A telescopic mast of nested rails carries flat cables in hanging spans. This part holds the end of a span to a rail's flat web.

- Cable: 16 mm wide, 3.5 mm thick, rubber sheath, running straight up the web.
- The web has two M4 threads, 26 mm apart, one on each side of the cable.
- Pull: the weight of the hanging span, taken as 10 N, with the mast going up and down.
- The cable must not creep or be cut.
- The next rail's web passes 29 mm away, so part and screw heads together must stay well below that.
- Dry indoor air, with radiation during use.
- 36 a year.

The cable must neither creep nor be cut, and 10 N is little, so a light squeeze is enough. I mill a bridge of 36 × 12 × 6 mm from acetal bar; 36 a year don't pay for a mould. Radiation makes acetal brittle in time, so the cleats have to be checked and replaced.

The slot is 17 mm wide, which leaves the cable 1 mm of side play. It is 3.3 mm deep, so the feet meet the web when the sheath is pressed in by 0.2 mm. The squeeze is set by the part and not by how hard the screws are turned.

A roof of 2.7 mm spans the cable. Its two lower edges across the cable are rounded to 1 mm, because a square milled edge can cut into the sheath there as the span sways with the mast. That still leaves 10 mm of its length to grip. Two 4.5 mm holes, 26 mm apart, take the M4 screws. At 6 mm high plus low screw heads, it stays far from the passing web.

CAD program (build123d, mm):

```python
"""Cable cleat. Squeezes a flat cable against the web, on z = 0."""

from build123d import *

CLEAR = {3: 3.4, 4: 4.5, 5: 5.5, 6: 6.6, 8: 9, 10: 11}  # ISO 273, medium
MAST_CABLE_D = 3.5
MAST_CABLE_W = 16
CABLE_CLEAT = (36, 12, 6)
CABLE_CLEAT_PITCH = 26
CABLE_SQUEEZE = 0.2
CABLE_CLEAT_EDGE = 1  # radius of the roof's edges across the cable, so that they don't cut the sheath
UP = (0, 0, 1)
PX = (1, 0, 0)
PY = (0, 1, 0)
ABOVE, BELOW = (Align.CENTER, Align.CENTER, Align.MIN), (Align.CENTER, Align.CENTER, Align.MAX)
CUT = Mode.SUBTRACT
BOTH = (-1, 1)


def at(x=0, y=0, z=0, way=UP, x_dir=None):
    """A place whose z points along `way`."""
    return Plane((x, y, z), x_dir=x_dir or (PX if abs(way[0]) < 0.5 else PY), z_dir=way).location


def on(points, z, way=UP):
    return [at(x, y, z, way) for x, y in points]


def holes(places, d, depth):
    with Locations(*places):
        Cylinder(d / 2, depth, align=BELOW, mode=CUT)


w, l, h = CABLE_CLEAT
slot_w, slot_h = MAST_CABLE_W + 1, MAST_CABLE_D - CABLE_SQUEEZE
with BuildPart() as cleat:
    with Locations((0, 0, slot_h)):  # the roof, rounded before the feet join it
        Box(w, l, h - slot_h, align=ABOVE)
    fillet(cleat.edges().filter_by(Axis.X).group_by(Axis.Z)[0], CABLE_CLEAT_EDGE)
    with Locations(*[(i * (w + slot_w) / 4, 0, 0) for i in BOTH]):
        Box((w - slot_w) / 2, l, h, align=ABOVE)
    holes(on([(i * CABLE_CLEAT_PITCH / 2, 0) for i in BOTH], h), CLEAR[4], h)

result = cleat.part
```
